On an exoskeleton's arm, a crank swings forward and up through 118° right beside the wearer's own elbow. Design a guard that keeps his sleeve and skin away from it.

Take the elbow axis as datum, y back and z up with the forearm hanging; x is measured toward the wearer. The crank's hub has a radius of 22 mm and its nearest face is at x 3. From 47 mm radius outward the crank becomes a 38 mm round collar, which reaches x 19.

You can fix the guard to the bracket above the joint. It offers a flat face at x 21, from y −12 to 26, with two M3 threads at y ±8, z 38, and its underside is at z 27.

The arm may lean on the guard's lower edge with 30 N. It must not then touch the crank. Indoor use, sweat; 40 a year.

Since the bracket's face already stands 18 mm clear of the crank's hub, a flat plate hung from it is enough. It is laser-cut from 2 mm 5052-H32, which resists sweat, then tumbled for smooth edges and anodised.

The outline is part of a disc of 45 mm radius about the elbow axis. It covers most of the hub, and the crank's arm through the whole swing, to within a few millimetres of the collar. It ends just inside the radius where the round collar begins. The lower edge follows the disc down to z −45. The rear is cut straight at y 14, and the corners are rounded.

A plate that ends at z −28, just below the hub, is too short. With the forearm hanging, it leaves 19 mm of the crank's arm bare, and as the forearm swings forward the collar closes this opening to 2 mm at the plate's front corner, where it can nip skin or sleeve. The round edge has no such corner: the collar runs past it with the same 2 mm to spare all the way. Only what reaches in round the edge, ahead of the collar, could still be caught there.

Leaning on the lower edge with 30 N bends the plate at the bracket's underside, with a lever of 72 mm. Counting only the 26 mm of width that the bracket backs there, that gives about 125 MPa, under the 193 MPa at which the alloy typically yields, and under the 160 MPa or so that its sheet is guaranteed to bear. Sheet of 1.5 mm would see about 222 MPa, over both. The edge moves about 3 mm, well short of the 18 mm gap to the crank's arm. That takes it past x 19, where the collar reaches, but the edge lies 2 mm inside the collar's radius and so clears it too.

Two 3.4 mm holes take the M3 screws. The plate is flat and plain on both faces, so one shape serves both arms.

The model, in OpenSCAD:

```openscad
// Elbow cheek. y and z run from the elbow axis; x 0 is the middle of the plate's thickness, which is x 22 in the brief.

$fn = 192;

CLEAR_3 = 3.4;
FLANGE_D = 90;
ELBOW_CHEEK_T = 2;
ELBOW_CHEEK_BACK = 14;
ELBOW_CHEEK_SCREWS = [[-8, 38], [8, 38]];
CORNER_R = 3;

radius = FLANGE_D / 2;

module window(u0, u1, v0, v1) {
    translate([u0, v0]) square([u1 - u0, v1 - v0]);
}

module plate() {
    difference() {
        offset(r = CORNER_R) offset(delta = -CORNER_R)
            intersection() {
                window(-2 * radius, ELBOW_CHEEK_BACK, -2 * radius, 2 * radius);  // only the rear is cut: the collar runs round the rest
                circle(radius);
            }
        for (p = ELBOW_CHEEK_SCREWS)
            translate(p) circle(d = CLEAR_3);
    }
}

// between the wearer's arm and the crank
rotate([90, 0, 90])
    linear_extrude(ELBOW_CHEEK_T, center = true)
        plate();
```
